A power diode's chip sits over the mounting hole of its heat sink, where the steel base under it touches nothing. Design the piece that carries the chip's 27 W sideways to where the base does touch.

It lies in a round steel well. Taking the well's floor as datum, the well is 7.2 mm across there, with a 0.2 mm corner radius, and widens to 7.4 mm at 4.5 mm up. A flat metal disc, 6.5 mm across, is soldered centrally on top of your piece and needs full support. Your piece may rise to 2 mm above the floor.

It also carries 40 A rms. Temperatures run from -40 to 150 °C in service, with one pass at 350 °C for soldering. The steel conducts about 0.055 W/mm K. We use 300,000 a year and would like a part that cannot be loaded upside down.

Heat has to spread sideways with little loss, so this is copper, which conducts seven times as well as the steel round it. It is a plain round blanked from strip.

At 7.0 mm across it leaves 0.1 mm a side in the well, a gap that solder fills, so heat also leaves through the wall. The thickness is 1.5 mm. Between the rounded edges that leaves a straight rim of π × 7 × 1.1 = 24 mm² facing the wall. Straight through, it costs only 1.5 / (0.39 × 33) = 0.12 K/W, or 3 K at 27 W.

Both edges are rounded to 0.2 mm by tumbling. The lower one clears the corner of the well, so the piece sits flat on the floor. Rounding both makes it the same either way up. The flat left on top is 6.6 mm across and still carries the whole 6.5 mm disc. Nickel plating gives the solder a clean surface.

CAD program (OpenSCAD, mm):

```openscad
// Spreader.

$fn = 96;

WELL_R = 0.2;
SPREADER_D = 7;  // copper: leads the heat out to the well's wall, past the sink's hole
SPREADER_T = 1.5;

module spreader() {
    rotate_extrude()
        intersection() {
            translate([-SPREADER_D / 2, 0])
                offset(r = WELL_R)
                    offset(delta = -WELL_R)
                        square([SPREADER_D, SPREADER_T]);
            square([SPREADER_D, SPREADER_T]);
        }
}

spreader();
```
